Inside a washer, a 95 g solenoid valve has to stand in line with a hose port in the rear panel, and this part holds it there. From the housing's front middle at bench level, the valve's passage runs along y at x -127, z 90; its left side is a flat face at x -139.5 with M3 threads at y 231 and 247, z 90. The floor's top is at z 9, with M4 threads at x -153, y 233 and 245, and must stay open to the right of the valve's face, where leaks drain. Someone pushing on a hose may press the valve with 20 N in any direction. Drips of salt buffer are possible. 1,500 a year.

The valve's threads face left and the floor's threads lie to the left too, so an angle with its foot turned away from the valve meets both and keeps the drain below free. One bend in a laser-cut strip makes it.

The push on the valve decides the thickness. Sideways, 20 N acts 79 mm above the foot: 1.6 N m on a strip 26 mm wide. In 2 mm steel that is about 90 MPa at the bend and 140 MPa across the foot's screw holes. In 1 mm it would be four times as much, and the strip would stay bent. Galvanised sheet is enough against occasional drips.

The upright ends at z 97, just above the valve's screws, which pass 3.4 mm holes 16 mm apart. The foot is 21 mm long, with two 4.5 mm holes well clear of the bend, so a screwdriver comes straight down beside the upright.

The part in CadQuery (millimetres):

```python
"""Valve bracket."""

import cadquery as cq

CLEAR = {2.5: 2.9, 3: 3.4, 4: 4.5, 5: 5.5}
SHEET, BEND_R, FLOOR = 2, 2, 9
DECKED = FLOOR + SHEET  # the top of a bracket's foot
PORT_Z = 90
REAR_PORTS = {"vacuum": -160, "wash": -127, "waste": -103, "air": -70}
VALVE_AT, VALVE_BODY, VALVE_SCREWS = (REAR_PORTS["wash"], 239), (25, 25, 15), 16
VALVE_BRACKET_SCREWS = [(-153, VALVE_AT[1] + s * 6) for s in (-1, 1)]


def pair(middle, gap):
    return middle - gap / 2, middle + gap / 2


VALVE_FACE = VALVE_AT[0] - VALVE_BODY[0] / 2

bracket = (
    cq.Workplane("XZ", origin=(0, VALVE_AT[1], 0))
    .moveTo(VALVE_FACE - 21, FLOOR)
    .lineTo(VALVE_FACE - SHEET - BEND_R, FLOOR)
    .tangentArcPoint((VALVE_FACE, DECKED + BEND_R), relative=False)
    .lineTo(VALVE_FACE, PORT_Z + 7)
    .lineTo(VALVE_FACE - SHEET, PORT_Z + 7)
    .lineTo(VALVE_FACE - SHEET, DECKED + BEND_R)
    .tangentArcPoint((VALVE_FACE - SHEET - BEND_R, DECKED), relative=False)
    .lineTo(VALVE_FACE - 21, DECKED)
    .close()
    .extrude(26 / 2, both=True)
)

foot_holes = (
    cq.Workplane("XY", origin=(0, 0, FLOOR))
    .pushPoints(VALVE_BRACKET_SCREWS)
    .circle(CLEAR[4] / 2)
    .extrude(SHEET)
)
valve_holes = (
    cq.Workplane("YZ", origin=(VALVE_FACE, 0, 0))
    .pushPoints([(y, PORT_Z) for y in pair(VALVE_AT[1], VALVE_SCREWS)])
    .circle(CLEAR[3] / 2)
    .extrude(-SHEET)
)

result = bracket.cut(foot_holes).cut(valve_holes)
```
